In a screwdriving robot's head this slide carries a sprung driver up and down 80 mm. Take the guide blocks' front face as y 0, forward positive, and their centre as z 0. Two blocks, 27 wide, sit at x ±25 with M3 threads 20 × 20 apart. A belt clamp, 18 wide from x −13.5 to 4.5 and 30 high from z 36 to 66, offers M3 threads at x 0, y 6.5, z 41 and 61; its belt and idler run behind the slide, up to 22 wide and reaching y 6. At y 12 the slide carries a 12 × 70 rail with M3 screws at z −91, −66 and −41, a sensor at z −8 and −1, and a spring seat at x ±7, z 25. Buffers meet it at x 34 on the right, y 6, z ±17, with up to 400 N. A key must pass at x ±8, z −42. The bit, 74 mm ahead, pushes up with 125 N. One per robot, 300 a year.

The blocks and the driver's rail must be parallel, so both faces are milled on one piece of 6061-T6, 12 mm thick. A channel 24 wide and 6.5 deep runs down the back. It clears belt and idler and brings its floor exactly onto the clamp's face. The 5.5 mm web in front of it takes the M3 threads.

Two wings, 78 mm across and 34 high, lie on the blocks, and their edges meet the buffers. Below them the body stays 50 mm wide. The thrust bends it with 125 × 0.067 = 8.4 N m. Web and side ribs together have about 700 mm³, so the stress is 12 MPa; the depth is there for stiffness.

A rib 2 mm high beside the rail is the shoulder that aligns it. Above the wings the body narrows to a 16 mm tongue for the clamp. Two 3.4 mm holes let the key through.

The part in build123d (millimetres):

```python
"""Z slide. A channel over the belt, with two wings for the blocks and a tongue for the belt's clamp.
Here y runs to the rear: the brief's y 12 is y -12"""

import itertools
from build123d import *

UP = (0, 0, 1)
FRONT = (0, -1, 0)
BACK = (0, 1, 0)
RIGHT = (1, 0, 0)
CUT = Mode.SUBTRACT


def both(half, middle=0):
    return (middle - half, middle + half)


def row(count, pitch, middle=0):
    return tuple(middle + pitch * (k - (count - 1) / 2) for k in range(count))


def grid(*axes):
    """Every point that the given x, y and z values make."""
    return list(itertools.product(*(a if isinstance(a, tuple) else (a,) for a in axes)))


CLEARANCE = {2.5: 2.9, 3: 3.4, 4: 4.5, 5: 5.5, 6: 6.6, 8: 9}
COUNTERBORE = {2.5: 5.1, 3: 6.1, 4: 7.6, 5: 9.5}
CLAMP_L = 30
CLAMP_SCREW = 10
LOCK_SCREWS = grid(14, both(8), 0)
SENSOR_SCREWS = grid((6.5, 13.5), 0, 0)
GUIDES = {12: (8, 25, 13, 27, 45.4, 20, 20, 3.5), 15: (10, 40, 16, 32, 42, 25, 20, 4)}
DATUM_H = 2
Z_RAIL_X = 25
Z_CLAMP = 51
SLIDE_T, SLIDE_WEB, SLIDE_Z, SLIDE_HALF, SLIDE_CHANNEL, WING = 12, 5.5, (-103, 68), 25, 12, (39, 17)
KEY_HOLES = both(LOCK_SCREWS[1][1]), -42  # with the slide 60 below its top position, a key reaches the screws that lock the belt's idler through them
FLOAT_RAIL_L = 70
FLOAT_RAIL_Z = -66
FLOAT_DROP = 130
LUG_Z = 102
LUG_H = 10
FLOAT_FITTED = 38
HEIGHT_SENSOR_Z = -14.5
BRIDGE_Z = LUG_Z + LUG_H + FLOAT_FITTED


def seats(out, points):
    """A place at each point, its z pointing out of the face."""
    return [Location(Plane(p, z_dir=out)) for p in points]


def block(xs, ys, zs, mode=Mode.ADD):
    with Locations(tuple(sum(span) / 2 for span in (xs, ys, zs))):
        Box(*(abs(span[1] - span[0]) for span in (xs, ys, zs)), mode=mode)


def holes(out, points, d, depth):
    with Locations(*seats(out, points)):
        Cylinder(d / 2, depth, align=(Align.CENTER, Align.CENTER, Align.MAX), mode=CUT)


def cones(out, points, depth, wide, narrow, height):
    with Locations(*[seat * Pos(0, 0, -depth) for seat in seats(out, points)]):
        Cone(narrow / 2, wide / 2, height, align=(Align.CENTER, Align.CENTER, Align.MAX), mode=CUT)


def counterbored(out, points, m, depth, sink):
    holes(out, points, CLEARANCE[m], depth)
    holes(out, points, COUNTERBORE[m], sink)


def countersunk(out, points, m, depth):
    holes(out, points, CLEARANCE[m], depth)
    cones(out, points, 0, 2.24 * m, m, 0.62 * m)  # ISO 10642


def outline(*corners):
    """A sketch through corners (u, v) or (u, v, radius)."""
    with BuildSketch() as sketch:
        Polygon(*[c[:2] for c in corners], align=None)
        for u, v, radius in (c for c in corners if len(c) == 3):
            fillet(sketch.vertices().sort_by_distance((u, v, 0))[0], radius)
    return sketch.sketch


def symmetric(*corners, about="v"):
    """An outline from its half on one side of the u or v axis."""
    su, sv = (-1, 1) if about == "v" else (1, -1)
    return outline(*corners, *[(su * c[0], sv * c[1], *c[2:]) for c in reversed(corners)])


def prism(axis, sketch, span, mode=Mode.ADD, at=Location()):
    """Extrudes a sketch along X (drawn in y, z), Y (drawn in x, z) or Z."""
    plane, way = {"X": (Plane.YZ, RIGHT), "Y": (Plane.XZ, BACK), "Z": (Plane.XY, UP)}[axis]
    start = at * Pos(Vector(way) * min(span))
    extrude(start * Location(plane) * sketch, abs(span[1] - span[0]), dir=(start * Pos(way)).position - start.position, mode=mode)


def rail_holes(size, length, middle=0):
    pitch = GUIDES[size][1]
    return row(int((length - 10) // pitch) + 1, pitch, middle)


def block_holes(size, across=0, along=0):
    return both(GUIDES[size][5] / 2, across), both(GUIDES[size][6] / 2, along)


SLIDE_SCREWS = [(x, -SLIDE_T, z) for middle in both(Z_RAIL_X) for x, z in grid(*block_holes(12, middle))]

(low, high), (wing, reach), shoulder = SLIDE_Z, WING, Z_CLAMP - CLAMP_L / 2 - 4
with BuildPart() as part:
    prism("Y", symmetric((SLIDE_HALF, low, 2), (SLIDE_HALF, -reach, 3.2), (wing, -reach), (wing, reach), (SLIDE_HALF, reach, 3.2), (SLIDE_HALF, shoulder, 2),
                         (SLIDE_CHANNEL - 4, shoulder, 3.2), (SLIDE_CHANNEL - 4, high, 2)), (-SLIDE_T, 0))
    block(both(SLIDE_CHANNEL), (SLIDE_WEB - SLIDE_T, 0), SLIDE_Z, CUT)
    block((6, 11), (-SLIDE_T - DATUM_H, -SLIDE_T), (low, KEY_HOLES[1] - 4))
    counterbored(FRONT, SLIDE_SCREWS, 3, SLIDE_T, 3)
    countersunk(FRONT, grid(0, -SLIDE_T, both(CLAMP_SCREW, Z_CLAMP)), 3, SLIDE_WEB)
    holes(FRONT, grid(0, -SLIDE_T, rail_holes(12, FLOAT_RAIL_L, FLOAT_RAIL_Z)), 3, SLIDE_WEB)
    holes(FRONT, grid(both(7), -SLIDE_T, BRIDGE_Z + LUG_H / 2 - FLOAT_DROP), 3, SLIDE_WEB)
    holes(FRONT, [(0, -SLIDE_T, HEIGHT_SENSOR_Z + x) for x, _, _ in SENSOR_SCREWS], 3, SLIDE_WEB)
    holes(FRONT, grid(KEY_HOLES[0], -SLIDE_T, KEY_HOLES[1]), CLEARANCE[3], SLIDE_WEB)

result = part.part
```
